We need the hard centre of a toy wheelbarrow's single wheel, 60,000 a year. It turns on a fixed, zinc-plated steel sleeve, 12 mm across and 65.8 mm long, between two 16 mm washers, and must spin freely with no grease in sand and rain. A soft tyre stretches over it: 144.4 mm inside diameter, 18.4 mm wide inside, with side walls that reach in to 115.4 mm and need backing. The frame's flat eyes stand 34.5 mm either side of the wheel's middle, and beyond a radius of 34 mm its tubes come in to 28 mm. With the wheel centred, 12 mm must stay free for fingers between these and anything that turns. The wheel carries about 190 N when rolling and up to 280 N when the barrow is tipped, with side load as the child leans it.

Polypropylene runs dry on zinc and doesn't rust, and one injection moulding gives hub, web and tyre seat together. The grade is light-stabilised.

The hub is 64.5 mm long, so 1.3 mm of end play remains on the sleeve. Its bore is 12.25 mm over the middle 14 mm and drafted outward from there, so that the core pins release. At 280 N this journal sees 280 / (12 x 14) = 1.7 MPa.

A 3 mm web carries the load out. Eight tapering ribs on each face brace the long hub against leaning; they reach 22 mm from the mid-plane at the hub and 6 mm at the rim. That leaves 12.5 mm to the eyes with the wheel centred, and 11.9 mm with the end play taken up.

The outer band is 146 mm across, which stretches the tyre by 1.6 mm. Sixteen stays a side, between rim and band, back the tyre's walls. Both faces are alike, so two plain mould halves make it.

The part in FreeCAD (millimetres):

```python
"""Wheel disc. About z, the same on both faces: hub, web with its ring, ribs, rim, and the band that carries the tyre."""

import FreeCAD as App
import Part
from FreeCAD import Vector
from math import radians, sin, sqrt, tan

WHEEL_D, TYRE_W, CROWN, SHOULDER_R = 150, 24, 1.5, 4
DISC_D, DISC_W, DISC_WALL, DISC_RIM, DRAFT = 117, 20, 3, 2.5, 1.2
TYRE_WALL, TYRE_STRETCH = 2.8, 1.6  # the tyre is a shell that wraps the disc's outer band, which is this much larger
STAYS, STAY_T = 16, 1.6  # between rim and band, they back the tyre's sides
HUB_D, EDGE_R = 17.5, 1
WEB_RING_D, WEB_RING_R = 100, 1.2
RIBS, RIB_T, RIB_HIGH, RIB_LOW, RIB_ROOT_R = 8, 1.6, 22, 6, 0.8
BAND_D = WHEEL_D - 2 * TYRE_WALL + TYRE_STRETCH
BAND_W = TYRE_W - 2 * TYRE_WALL
FORK_Y = 36
SLEEVE_D = 12
END_PLAY = 1.3
HUB_PLAY, JOURNAL_L, BORE_DRAFT = 0.25, 14, 0.5  # the bore is moulded to size, straight in the middle and with draft toward its ends
TUBE_WALL = 1.5
WASHER_T = 1.6
EYE_T = 2 * TUBE_WALL
SLEEVE_L = 2 * (FORK_Y - WASHER_T) - EYE_T
HUB_L = SLEEVE_L - END_PLAY

X, Z = Vector(1, 0, 0), Vector(0, 0, 1)

lean, web = tan(radians(DRAFT)), DISC_WALL / 2
bore_r, hub_r, hub_z = (SLEEVE_D + HUB_PLAY) / 2, HUB_D / 2, HUB_L / 2
mouth_r = bore_r + (hub_z - JOURNAL_L / 2) * tan(radians(BORE_DRAFT))
rim_r, rim_z, band_r, band_z = DISC_D / 2 - DISC_RIM, DISC_W / 2, BAND_D / 2 - DISC_WALL, BAND_W / 2


def drafted_block(length, width, height):
    """Block that stands on the XY plane, centred, with draft on its four sides."""
    x, y, inset = length / 2, width / 2, height * tan(radians(DRAFT / 2))
    block = Part.makeWedge(-x, 0, -y, -y + inset, -x + inset, x, height, y, y - inset, x - inset)
    return block.rotated(Vector(), X, 90)


# the upper half of the section, with the band's crowned outside
r = BAND_D / 2
crown = CROWN * (BAND_W / TYRE_W) ** 2
crown_r = (band_z**2 + crown**2) / (2 * crown)
shoulder_r = SHOULDER_R - TYRE_WALL
crown_centre = Vector(r - crown_r, 0, 0)
shoulder_z = band_z - shoulder_r
shoulder_centre = crown_centre + Vector(sqrt((crown_r - shoulder_r) ** 2 - shoulder_z**2), 0, shoulder_z)
outward = (shoulder_centre - crown_centre).normalize()
crown_end = shoulder_centre + outward * shoulder_r
outline = [
    Vector(shoulder_centre.x, 0, band_z),
    Vector(band_r, 0, band_z),
    Vector(band_r - band_z * lean, 0, web),
    Vector(DISC_D / 2 + (rim_z - web) * lean, 0, web),
    Vector(DISC_D / 2, 0, rim_z),
    Vector(rim_r + rim_z * lean, 0, rim_z),
    Vector(rim_r, 0, web),
    Vector(hub_r + hub_z * lean / 2, 0, web),
    Vector(hub_r, 0, hub_z),
    Vector(mouth_r, 0, hub_z),
    Vector(bore_r, 0, JOURNAL_L / 2),
    Vector(bore_r, 0, 0),
    Vector(r, 0, 0),
]
section = [
    Part.Arc(outline[-1], crown_centre + (X + outward).normalize() * crown_r, crown_end),
    Part.Arc(crown_end, shoulder_centre + (outward + Z).normalize() * shoulder_r, outline[0]),
]
start = outline[0]
for before, corner, after in zip(outline, outline[1:], outline[2:]):
    if round(corner.z, 2) in (web, rim_z):
        back, ahead = (before - corner).normalize(), (after - corner).normalize()
        half = back.getAngle(ahead) / 2
        arc_start = corner + back * (EDGE_R / tan(half))
        arc_middle = corner + (back + ahead).normalize() * (EDGE_R / sin(half) - EDGE_R)
        arc_end = corner + ahead * (EDGE_R / tan(half))
        section += [Part.LineSegment(start, arc_start), Part.Arc(arc_start, arc_middle, arc_end)]
        start = arc_end
    else:
        section.append(Part.LineSegment(start, corner))
        start = corner
section.append(Part.LineSegment(start, outline[-1]))
disc = Part.Face(Part.Wire([curve.toShape() for curve in section])).revolve(Vector(), Z, 360)

# ribs, sloping down from hub to rim
above_rib = Part.makeBox(2 * DISC_D, 2 * DISC_D, HUB_L, Vector(-DISC_D, -DISC_D, 0))
above_rib.Placement = App.Placement(
    Vector(rim_r, 0, RIB_LOW), App.Rotation(Z, Vector(RIB_HIGH - RIB_LOW, 0, rim_r - hub_r))
)
rib = drafted_block(rim_r - hub_r + DISC_RIM, RIB_T, hub_z - web)
rib = rib.translated(Vector((hub_r + rim_r) / 2, 0, web / 2)).cut(above_rib)
disc = disc.fuse([rib.rotated(Vector(), Z, (i + 0.5) * 360 / RIBS) for i in range(RIBS)])


def is_rib_root(edge):
    """Straight along the web, and curved where a rib meets the hub, the rim and their fillets."""
    if isinstance(edge.Curve, Part.Line):
        return abs(edge.CenterOfMass.z - web) < 1e-3
    return not isinstance(edge.Curve, Part.Circle)


disc = disc.makeFillet(RIB_ROOT_R, [edge for edge in disc.Edges if is_rib_root(edge)])

web_ring = Part.makeTorus(WEB_RING_D / 2, WEB_RING_R, Vector(0, 0, web))
stay = drafted_block(band_r - DISC_D / 2 + DISC_RIM, STAY_T, band_z)
stay = stay.translated(Vector((DISC_D / 2 + band_r) / 2, 0, 0))
stays = [stay.rotated(Vector(), Z, i * 360 / STAYS) for i in range(STAYS)]
disc = disc.fuse(web_ring).fuse(stays).removeSplitter()

result = disc.fuse(disc.mirror(Vector(), Z)).removeSplitter()
Part.show(result)
```
